A pump's case is a band of 1.2 mm DC01 steel, closed by a flat panel at the front and another at the back. Small cleats inside the band hold the panels. One design must serve all seven places, which makes 21,000 a year.

- The cleat is fixed permanently to the band's flat inner wall, before the band is painted.
- The panel lies against the cleat. The fixing's axis is 7 mm from the wall.
- Front panels bring an M3 stud, with a 7 mm washer and a nut behind the cleat. Rear panels bring an M3 screw, which needs a captive nut with a 4.2 mm shank and a 6.3 mm body.
- Room: 8.5 mm either side of the fixing's axis, where the band's corners begin, and 15.8 mm inward from the panel, where vents begin. On the floor it is only 12.8 mm inward from the rear panel, where the nuts for the case's suction feet begin.
- The pumping unit's screw heads pass 12.7 mm from the wall when it slides out.
- Load: at worst one cleat takes the full 100 N of a hose being pushed on, directed into the case.

With 21,000 a year and a part only 16 mm wide, a small progressive die pays. The cleat is an L of 1.2 mm DC01 steel, the same sheet as the band, so it spot-welds well. It is painted with the band.

The foot is 12.5 mm long, which clears the suction feet's nuts by 0.3 mm. About 10 mm of that is flat beyond the bend, which gives the welding electrodes room. The upright is 12 mm high and clears the passing screw heads by 0.7 mm.

One 4.2 mm hole does both jobs. It takes the captive nut's shank at the back, and at the front it leaves an M3 stud over 0.5 mm of play each way. At 7 mm from the wall, the 7 mm washer clears the inside of the bend by 1.1 mm.

If one cleat took all 100 N, the bend would see 100 x 6.4 / (16 x 1.2² / 6) = 167 MPa, 19% over DC01's least yield of 140. Its skin would yield and keep a set too small to see, but the bend would not fold: that takes 140 x 16 x 1.2² / 4 = 806 N mm, and 100 x 6.4 is 640. The inside radius is one sheet thickness.

CAD program (CadQuery, mm):

```python
"""Panel cleat."""

import cadquery as cq

CLINCH_M3 = 4.2
SHEET = 1.2
BEND_R = 1.2
TAB_R = 2
CLEAT_W, CLEAT_FOOT, CLEAT_H, CLEAT_HOLE = 16, 12.5, 12, 7
CLEAT = (CLEAT_W, CLEAT_H, CLEAT_HOLE, [(0, CLINCH_M3)])


def angle(width, height, hole_z, holes):
    """Its foot, on z = 0, is spot-welded inside the rolled shell; a panel lies on its upright, at y = 0."""
    part = (
        cq.Workplane("YZ")
        .polyline([
            (0, 0),
            (CLEAT_FOOT, 0),
            (CLEAT_FOOT, SHEET),
            (SHEET, SHEET),
            (SHEET, height),
            (0, height),
        ])
        .close()
        .extrude(width / 2, both=True)
    )
    part = part.edges("<Y and <Z").fillet(BEND_R + SHEET)
    part = part.edges(cq.selectors.NearestToPointSelector((0, SHEET, SHEET))).fillet(BEND_R)
    part = part.edges("|Y and >Z").fillet(TAB_R)
    for x, d in holes:
        part = part.cut(
            cq.Workplane("XZ").center(x, hole_z).circle(d / 2).extrude(2 * SHEET, both=True)
        )
    return part


result = angle(*CLEAT)
```
